- Joins a solenoid's steel plunger to the striker that kicks a tennis ball.
- Datum: the plunger's front face. The striker's rear face is 72.5 mm ahead of it.
- Threads waiting for it: M6 x 1 in both, 11 mm deep in the plunger, right through the 10 mm striker. Nothing may stand out of the striker's front.
- Round it: a return spring of 9.6 mm inside diameter, and a plastic guide that will be bored to suit. It slides 25 mm.
- It must not carry magnetic flux ahead of the plunger.
- Loads: the ball pushes back with up to 70 N, up to 17 mm off the axis; the end stop pulls with up to 340 N.
- Damp outdoor air, no oil.
- 100 a year.

An ordinary steel rod would bridge the magnetic gap ahead of the plunger and weaken the pull. Stainless 303 is practically non-magnetic, resists damp and cuts freely. I take 8 mm bright bar: it leaves 0.8 mm inside the spring, and its drawn skin is the running surface, so only the ends are machined.

Each end has a shoulder and 9 mm of M6, including a 2 mm relief. The shoulders set the 72.5 mm, and 9 mm stays inside the 10 mm striker. Both ends are alike, so it can't be fitted the wrong way round.

The relief, 4.6 mm across, is the weakest place. The stop's 340 N over 16.6 mm² gives 20 MPa. An off-centre ball gives 70 N x 17 mm = 1.2 N m, about 125 MPa even without help from the shoulder, and the annealed steel yields near 240.

The model, in build123d:

```python
"""Push rod. z runs along it from its middle, and the plunger's front face lies at z = 36.25. Both ends are alike, so it goes in either way round."""

from build123d import *

ROD_D = 8
ROD_L = 72.5
ROD_THREAD = 9
ROD_RELIEF = 2
CUT = Mode.SUBTRACT


def half_section(points):
    """The sketch of a turned piece, from its (radius, z) corners."""
    with BuildSketch(Plane.XZ) as section:
        with BuildLine():
            Polyline(*points, close=True)
        make_face()
    return section.sketch


def turned(points):
    with BuildPart() as piece:
        revolve(half_section(points), Axis.Z)
    return piece.part


def ring(bore, outside, length):
    return turned([(bore / 2, 0), (outside / 2, 0), (outside / 2, length), (bore / 2, length)])


ROD_TIP, RELIEF_D = ROD_L / 2 + ROD_THREAD, 4.6
ROD_END = [(2.3, ROD_TIP), (3, ROD_TIP - 0.7), (3, ROD_L / 2), (ROD_D / 2 - 0.3, ROD_L / 2), (ROD_D / 2, ROD_L / 2 - 0.5)]

with BuildPart() as rod:
    revolve(half_section([(0, ROD_TIP), *ROD_END, (ROD_D / 2, 0), (0, 0)]), Axis.Z)
    add(Pos(0, 0, ROD_L / 2) * ring(RELIEF_D, ROD_D, ROD_RELIEF), mode=CUT)
    mirror(about=Plane.XY)

result = rod.part
```
